Five motor leads, three of 1.6 mm and two of 0.7 mm, must be kept off a spinning rotor 87.2 mm across, which turns about x = y = 0 and whose rear face is 4.9 mm below a fixed plate (underside z = 0). They climb at x = 46.2 in a housing channel 9 mm wide that ends at x = 47.2, turn inward on a 4.8 mm radius to z = -1.5, and leave through a slot in the plate at x = 17.2 to 23.2, y = -4.5 to 14.5. The channel has a 2 mm groove, 16 mm deep, at each side at x = 45.6, y = ±4.5, and an M2 screw through the plate at (13.4, -1) reaches z = -3.9. The guard slides in from the plate's side before the plate is fitted, in a warm motor; 1,000 a year.

A cover, a curve and a tray in one piece follow the leads from the climb to the slot. Beads, cover, curve and tray can all be drawn along z, so a plain two-part mould without slides could make it, given some draft, which the model still lacks. At 1,000 a year I start by printing it in PA12 powder, which needs no tool; once the shape is settled, a mould is worth a quote.

The cover is 8.6 mm wide and 0.9 mm thick. It stands 0.8 mm off the rotor and leaves 1.9 mm behind it for the 1.6 mm leads. Beads of 1.7 mm slide into the housing's grooves and hold it along 15.8 mm.

At the top it curves inward under the leads into a tray 2.4 mm deep, which widens toward the slot so that the leads can spread to their plugs. The tray's underside stays 1.6 mm above the rotor. A 7 mm boss at the inner end takes a heat-set M2 insert 4 mm long and 3 mm across, and still clears the rotor by 0.9 mm. Its hole is 2.7 mm: one of 3 mm would leave the insert's knurl no plastic to melt into, so the boss could slip off it and down onto the rotor. The lower edge that meets the leads is chamfered.

The model, in FreeCAD:

```python
"""Lead guard. z = 0 is the rear plate's underside."""

import math

import FreeCAD as App
import Part
from FreeCAD import Vector

LEAD = 0.3  # lead-in chamfer
DOWEL_PROUD, FLANGE_PROUD = 3.2, 1
RING_L = 14.7
RETAINER_T = 6.3
NECK_H = 11.7
CASE_D, CASE_H = 91, 23
CHANNEL_X = 47.2
CHANNEL_W = 9
GROOVE_D, GROOVE_L, GROOVE_X = 2, 16, 45.6  # one at each side of the channel takes the lead guard
HOUSING_H = NECK_H + CASE_H
GROOVES = [(GROOVE_X, side * CHANNEL_W / 2) for side in (-1, 1)]
PLATE_T = 1.3
GUARD_SCREW_AT = (13.4, -1)
BOARD_T = 1.2
BOARD_RISE = 3
SOCKET_H = 5.2
PHASE_WIRE = 1.6
LEAD_BEND = 4.8
LEAD_X = CHANNEL_X - 1
GUARD_WALL, GUARD_PLAY, GUARD_LEG = 0.9, 0.2, 10.6
GUARD_W, BEAD_D = CHANNEL_W - 2 * GUARD_PLAY, GROOVE_D - 1.5 * GUARD_PLAY
GUARD_BEND, GUARD_X = LEAD_BEND - (PHASE_WIRE + GUARD_PLAY) / 2, LEAD_X - LEAD_BEND  # its radius under the leads, and where that starts
TRAY_X, TRAY_KNEE, TRAY_Y, TRAY_MOUTH, TRAY_CORNER = 16.4, 29, 15.2, 43.2, 2
GUARD_BOSS_D, GUARD_INSERT = 7, (3, 4)  # heat-set insert M2: outside, length
INSERT_BITE = 0.3  # its hole is so much smaller, for the knurl to melt into
Z_FLANGE = DOWEL_PROUD
Z_RETAINER = Z_FLANGE + FLANGE_PROUD
Z_RING = Z_RETAINER + RETAINER_T
Z_HOUSING = Z_RING + RING_L
Z_PLATE = Z_HOUSING + HOUSING_H
Z_CAP = Z_PLATE + PLATE_T
Z_BOARD = Z_CAP + BOARD_RISE
Z_PARTS = Z_BOARD + BOARD_T
Z_TRAY_LEADS = Z_PARTS + SOCKET_H / 2 - 2 * LEAD_BEND
GUARD_AXIS = Z_TRAY_LEADS - LEAD_BEND - Z_PLATE  # of the leads' bend, from the rear plate's underside


def tray_outline(inset):
    """The lead guard's tray, which widens from the channel to the rear plate's slot; inset by its wall, the room in it."""
    side = GUARD_W / 2 + GUARD_WALL
    corners = [Vector(x, y, 0) for x, y in (
        (TRAY_X, -side), (CASE_D, -side), (CASE_D, side), (GUARD_X, side), (TRAY_KNEE, TRAY_Y), (TRAY_X, TRAY_Y))]
    arcs, ends = [], []
    for i, corner in enumerate(corners):
        if corner.x > GUARD_X:
            arcs.append(None)
            ends.append((corner, corner))
            continue
        back = (corners[i - 1] - corner).normalize()
        ahead = (corners[(i + 1) % len(corners)] - corner).normalize()
        half = back.getAngle(ahead) / 2
        start = corner + back * (TRAY_CORNER / math.tan(half))
        end = corner + ahead * (TRAY_CORNER / math.tan(half))
        middle = corner + (back + ahead).normalize() * (TRAY_CORNER / math.sin(half) - TRAY_CORNER)
        arcs.append(Part.Arc(start, middle, end).toShape())
        ends.append((start, end))
    edges = []
    for i, arc in enumerate(arcs):
        if arc:
            edges.append(arc)
        edges.append(Part.LineSegment(ends[i][1], ends[(i + 1) % len(ends)][0]).toShape())
    outline = Part.Face(Part.Wire(edges))
    return outline.makeOffset2D(-inset) if inset else outline


tray_floor = GUARD_AXIS + GUARD_BEND
guard = tray_outline(0).extrude(Vector(0, 0, tray_floor - GUARD_WALL))
guard = guard.cut(tray_outline(GUARD_WALL).extrude(Vector(0, 0, tray_floor)))
guard = guard.common(Part.makeBox(TRAY_MOUTH, CASE_D, HOUSING_H, Vector(0, -CASE_D / 2, -HOUSING_H)))
# the floor ends where the bend starts
guard = guard.cut(Part.makeBox(CASE_D, GUARD_W, -GUARD_AXIS, Vector(GUARD_X, -GUARD_W / 2, GUARD_AXIS)))


def bend_point(radius, angle):
    """A point of the bend's profile, at the guard's -y side."""
    a = math.radians(angle)
    return Vector(GUARD_X + radius * math.cos(a), -GUARD_W / 2, GUARD_AXIS + radius * math.sin(a))


# bend and cover
inner = GUARD_BEND - GUARD_WALL
outer_arc = Part.Arc(bend_point(GUARD_BEND, 90), bend_point(GUARD_BEND, 45), bend_point(GUARD_BEND, 0)).toShape()
inner_arc = Part.Arc(bend_point(inner, 0), bend_point(inner, 45), bend_point(inner, 90)).toShape()
cover = Part.makePolygon([
    bend_point(GUARD_BEND, 0),
    bend_point(GUARD_BEND, 0) + Vector(0, 0, LEAD - GUARD_LEG),
    bend_point(GUARD_BEND, 0) + Vector(-LEAD, 0, -GUARD_LEG),  # spares the leads
    bend_point(inner, 0) + Vector(0, 0, -GUARD_LEG),
    bend_point(inner, 0),
])
start = Part.LineSegment(bend_point(inner, 90), bend_point(GUARD_BEND, 90)).toShape()
bend = Part.Face(Part.Wire([outer_arc] + cover.Edges + [inner_arc, start])).extrude(Vector(0, GUARD_W, 0))

# beads that slide into the housing's grooves
beads = [Part.makeCylinder(BEAD_D / 2, GROOVE_L - GUARD_PLAY, Vector(x, y, GUARD_PLAY - GROOVE_L)) for x, y in GROOVES]

boss_base = Vector(*GUARD_SCREW_AT, -GUARD_INSERT[1])
boss = Part.makeCylinder(GUARD_BOSS_D / 2, GUARD_INSERT[1], boss_base)
boss = boss.cut(Part.makeCylinder((GUARD_INSERT[0] - INSERT_BITE) / 2, GUARD_INSERT[1], boss_base))

result = guard.multiFuse([bend, *beads, boss]).removeSplitter()
Part.show(result)
```
